We need a pin that joins a push arm to the milling head of a 32 t tracked machine. Eight a year.

The head has two lugs, each 30 thick with a 90 hole, 111 apart between their inner faces. The arm's eye lies between them. It is 100 wide, with a greased bronze bush of 90 bore, and shims fill the rest of the gap. A wall of the head's frame stands 174 inboard of the inner lug, square across the pin's axis.

The worst load comes when one end of the head meets a rock at full track pull: 500 kN across the pin, from the eye into the lugs. The arm swings by a few degrees. Soil and water get everywhere.

The pin is pushed in from the outer side and must come out in the field. It must not squeeze the lugs together, and it must not work its way out.

Bending decides here. Each lug takes 250 kN. With lug centres 141 apart and the load spread over the 100 mm eye, the moment is 250 kN x 45.5 mm = 11.4 kNm. At 89.75 diameter, a quarter of a millimetre under the holes, that gives 160 MPa, and the bush sees 56 MPa. I turn the pin from 42CrMo4, which leaves a wide margin for shock.

A head 116 across and 15 thick stops the pin against the outer lug. The shank is drawn 171.5 long, half a millimetre more than the 171 over both lugs. An end washer can thus be pulled hard against the pin by one bolt, and the lugs stay free as long as they measure 171. But rolled plate of 30 can be a millimetre over. Two such lugs measure 173, and a shank of 171.5 would let the washer squeeze them by 1.5 mm. So I turn each shank 5 mm longer, to 176.5, then face it to half a millimetre more than the width measured over its own welded lugs, before the chamfer and the bolt's thread are cut. The pin then belongs to those lugs, so its head is stamped with machine and side.

The bolt's M20 thread is 40 deep, two diameters. With the bolt out, the pin must go back the way it came, but the 174 mm behind it leave no room to swing a hammer, and a plain head would give a puller no hold. So the head has a second M20 thread, 40 deep, in the middle of its outer face. A screw in it, through a bridge that stands on the outer lug, then draws the pin. Until then a short greased M20 screw keeps soil and water out of that thread. A 3 mm chamfer helps it find the second lug.

CAD program (OpenSCAD, mm):

```openscad
// Arm pin.
// Drawn for lugs that measure 171. The shank is turned 5 longer, and faced to
// END_PLAY over its own lugs before its chamfer and thread are cut.

$fn = 180;
eps = 0.01;

PITCH = 2.5;  // of an M20 thread
PIN_PLAY = 0.25;
END_PLAY = 0.5;
END_THREAD = 40;
ARM_PIN_D = 90;
ARM_EYE_W = 100;
ARM_LUG_T = 30;
ARM_SHIM_T = 5;
ARM_GAP = ARM_EYE_W + 2 * (ARM_SHIM_T + END_PLAY);
ARM_GRIP = ARM_GAP + 2 * ARM_LUG_T + END_PLAY;

HEAD_R = 58;
HEAD_T = 15;

// A tapped hole down from the origin, with the drill's run-out below the thread.
module blind(d, depth, pitch) {
    core = d - pitch;
    run_out = 3 * pitch;
    rotate_extrude()
        polygon([
            [0, eps],
            [d / 2, eps],
            [d / 2, -depth],
            [core / 2, -depth],
            [core / 2, -depth - run_out],
            [0, -depth - run_out - 0.3 * core]
        ]);
}

module arm_pin() {
    r = (ARM_PIN_D - PIN_PLAY) / 2;
    difference() {
        rotate_extrude()
            polygon([
                [0, -HEAD_T],
                [HEAD_R - 2, -HEAD_T],
                [HEAD_R, -HEAD_T + 2],
                [HEAD_R, -0.5],
                [HEAD_R - 0.5, 0],
                [r, 0],
                [r, ARM_GRIP - 3],
                [r - 3, ARM_GRIP],
                [0, ARM_GRIP]
            ]);
        translate([0, 0, ARM_GRIP])
            blind(20, END_THREAD, PITCH);
        translate([0, 0, -HEAD_T])
            rotate([180, 0, 0])
                blind(20, END_THREAD, PITCH);  // for the puller's screw
    }
}

arm_pin();
```
